We have a fork with two tines that rolls about a horizontal shaft to empty trays. Design the cross plate that joins the tines to the shaft. The shaft's axis is the datum.

Behind it is the shaft's flange, 60 mm in diameter. It has a spigot 20 mm across and 6 mm long, and four M6 threads on a 44 mm circle at 45° to the horizontal. A sensor with a 14 mm hexagon screws into the spigot from the front.

In front stand the tines' feet, steel plates 10 mm thick that reach 98 mm from the axis. Each has two M10 threads, 20 mm above and below the axis, and their bolts come from behind. The threads must be adjustable between 62 and 82 mm from the axis to suit different trays.

With the fork on its side, one tine can bring 115 N m, bending the plate across its face. 300 a year.

Adjustment comes first: each foot moves 20 mm, so the plate has four horizontal slots of 32 × 11 mm, centred 72 mm from the axis. They let an M10 bolt slide from 61.5 to 82.5 mm. Two bolts a side, one above the other, keep the tine from turning by their grip, so they must be tight: loose, they can slide opposite ways in their slots and let it turn about 13°.

I cut the plate by laser from 12 mm S235, then drill and paint it. It is 196 mm wide, level with the feet's outer edges, and 76 mm high with 14 mm corners. The weakest section runs through a pair of slots, where 54 mm of height remain: 115 N m / 1,300 mm³ = 89 MPa.

The 20.3 mm hole centres the plate on the spigot. As the spigot is only 6 mm long, the sensor's neck passes through the rest of the hole. Four 6.6 mm holes take the screws into the flange.

The part in FreeCAD (millimetres):

```python
"""Yoke. The slots set the spacing of the tines."""

import math

import FreeCAD as App
import Part
from FreeCAD import Vector

YOKE_T = 12
YOKE_W = 196
YOKE_H = 76
YOKE_PCD = 44
TINE_BOLT_Y = 82
TINE_BOLT_Z = (20, -20)


def polar(r, angle):
    return r * math.cos(math.radians(angle)), r * math.sin(math.radians(angle))


def ring_of(count, pcd, first=0):
    return [polar(pcd / 2, first + 360 * k / count) for k in range(count)]


def slot(x, y, length, width, height):
    """Upright slot cutter, centred on (x, y) and long in x."""
    r = width / 2
    h = length / 2 - r
    a, b = Vector(x - h, y - r, 0), Vector(x + h, y - r, 0)
    c, d = Vector(x + h, y + r, 0), Vector(x - h, y + r, 0)
    outline = Part.Wire([
        Part.LineSegment(a, b).toShape(),
        Part.Arc(b, Vector(x + h + r, y, 0), c).toShape(),
        Part.LineSegment(c, d).toShape(),
        Part.Arc(d, Vector(x - h - r, y, 0), a).toShape(),
    ])
    return Part.Face(outline).extrude(Vector(0, 0, height))


YOKE_SCREWS = ring_of(4, YOKE_PCD, 45)
YOKE_HOLES = [Part.makeCylinder(6.6 / 2, YOKE_T, Vector(x, y, 0)) for x, y in YOKE_SCREWS]

part = Part.makeBox(YOKE_W, YOKE_H, YOKE_T, Vector(-YOKE_W / 2, -YOKE_H / 2, 0))
part = part.makeFillet(14, [e for e in part.Edges if e.BoundBox.ZLength > YOKE_T / 2])

bore = Part.makeCylinder(20.3 / 2, YOKE_T)
slots = [slot(way * (TINE_BOLT_Y - 10), z, 32, 11, YOKE_T) for way in (1, -1) for z in TINE_BOLT_Z]

result = part.cut([bore] + slots + YOKE_HOLES)
Part.show(result)
```
